On our drone, one square stem carries two rotor branches. This piece joins them, 800 a year. All three axes are level and meet at one point, the datum. The branches stand 90 degrees apart, and the stem points away midway between them, 135 degrees from each.

Stem: a tube 36 mm square inside with 2 mm corner radii. Its mouth is 43 mm from the datum, and two upright M5 bolts cross it at 56 and 82 mm.

Branches: each begins with a hinge part whose 32.06 mm spigot is pressed in from 40 mm to 18.5 mm from the datum. Upright 4 mm pins at 35 mm, one from above and one from below, key and lock it. A 42 mm thread starts at 40 mm.

Power leads run through from the stem to both branches, with plugs of about 16 x 8 mm. Each rotor lifts up to 157 N at 568 mm from the datum. Outdoors, with pesticide spray.

Two bores at right angles, a square spigot and wide passages for leads all meet in one small body. I mill it from 6061-T6 plate, which holds the press fits, and anodise it with the fits masked.

The spigot is 35.7 mm square and 50 mm long, so both M5 bolts pass through it. A 28 mm bore brings the leads in. Its worst section is at the first bolt: 2 x 157 N x 0.458 m = 144 N·m, about 28 MPa.

Each branch gets a round boss of 42 mm, the size of the thread that follows, with its face at 40 mm. The 32 mm bore ends at 18 mm, which leaves 0.5 mm behind the pressed spigot. A 24 mm passage goes on from there to the middle and lets the plugs through. The 4 mm pin holes run right through the boss, so one drilling serves both pins. Fillets of 8.5 mm blend the body into the neck.

The model, in CadQuery:

```python
"""Fork."""

import math
import cadquery as cq

LEAD = 0.5
STEM_R = 4
FORK_H, FORK_NECK, FORK_BOSS_D, FORK_FACE, FORK_BORE_D, FORK_BORE_FLOOR = 44, 43, 42, 40, 32, 18
FORK_SPIGOT, FORK_SPIGOT_L, FORK_BOLTS, FORK_WAY_D, FORK_SIDE_WAY_D, FORK_FILLET = 35.7, 50, (56, 82), 28, 24, 8.5
SEAT_PIN_X = 35
DOWEL_D = 4

NECK = cq.Plane(origin=(0, 0, 0), xDir=(0, 0, 1), normal=(-1, -1, 0))  # Z down the stem, in the fork's coordinates


def fork_body():
    """The body from above: a square with a face for each boss, and a neck on its diagonal."""
    half = FORK_H / 2
    waist = half * (math.sqrt(2) - 1)
    shoulder = NECK.toWorldCoords((0, half, FORK_NECK))
    near, far = sorted((shoulder.x, shoulder.y), reverse=True)
    return (
        cq.Workplane("XY", origin=(0, 0, -half))
        .polyline([(half, half), (-half, half), (-half, waist), (far, near), (near, far), (waist, -half), (half, -half)])
        .close()
        .extrude(FORK_H)
        .edges(cq.selectors.NearestToPointSelector((-half, waist, 0)))
        .fillet(FORK_FILLET)
        .edges(cq.selectors.NearestToPointSelector((waist, -half, 0)))
        .fillet(FORK_FILLET)
    )


def spigot():
    return (
        cq.Workplane(NECK)
        .workplane(offset=FORK_NECK)
        .rect(FORK_SPIGOT, FORK_SPIGOT)
        .extrude(FORK_SPIGOT_L)
        .edges("|(-1,-1,0)")
        .fillet(STEM_R - 1)
        .faces(">(-1,-1,0)")
        .edges()
        .chamfer(2 * LEAD)
    )


fork = fork_body()
for plane in ("YZ", "ZX"):
    fork = fork.union(cq.Workplane(plane).circle(FORK_BOSS_D / 2).extrude(FORK_FACE))
fork = fork.union(spigot())

# bearing seats, with a lead at the mouth
for plane, face in (("YZ", ">X"), ("ZX", ">Y")):
    seat = (
        cq.Workplane(plane)
        .workplane(offset=FORK_BORE_FLOOR)
        .circle(FORK_BORE_D / 2)
        .extrude(FORK_FACE - FORK_BORE_FLOOR)
    )
    fork = fork.cut(seat).faces(face).edges(cq.selectors.RadiusNthSelector(0)).chamfer(LEAD)

# ways through the bosses and the neck
for plane in ("YZ", "ZX"):
    fork = fork.cut(cq.Workplane(plane).circle(FORK_SIDE_WAY_D / 2).extrude(FORK_BORE_FLOOR))
fork = fork.cut(cq.Workplane(NECK).circle(FORK_WAY_D / 2).extrude(FORK_NECK + FORK_SPIGOT_L))

# cross holes for the bolts and the dowels
bolt_holes = (
    cq.Workplane("XY", origin=(0, 0, -FORK_SPIGOT / 2))
    .pushPoints([(-b / math.sqrt(2), -b / math.sqrt(2)) for b in FORK_BOLTS])
    .circle(5.1 / 2)
    .extrude(FORK_SPIGOT)
)
dowel_holes = (
    cq.Workplane("XY", origin=(0, 0, -FORK_BOSS_D / 2))
    .pushPoints([(SEAT_PIN_X, 0), (0, SEAT_PIN_X)])
    .circle(DOWEL_D / 2)
    .extrude(FORK_BOSS_D)
)

result = fork.cut(bolt_holes).cut(dowel_holes)
```
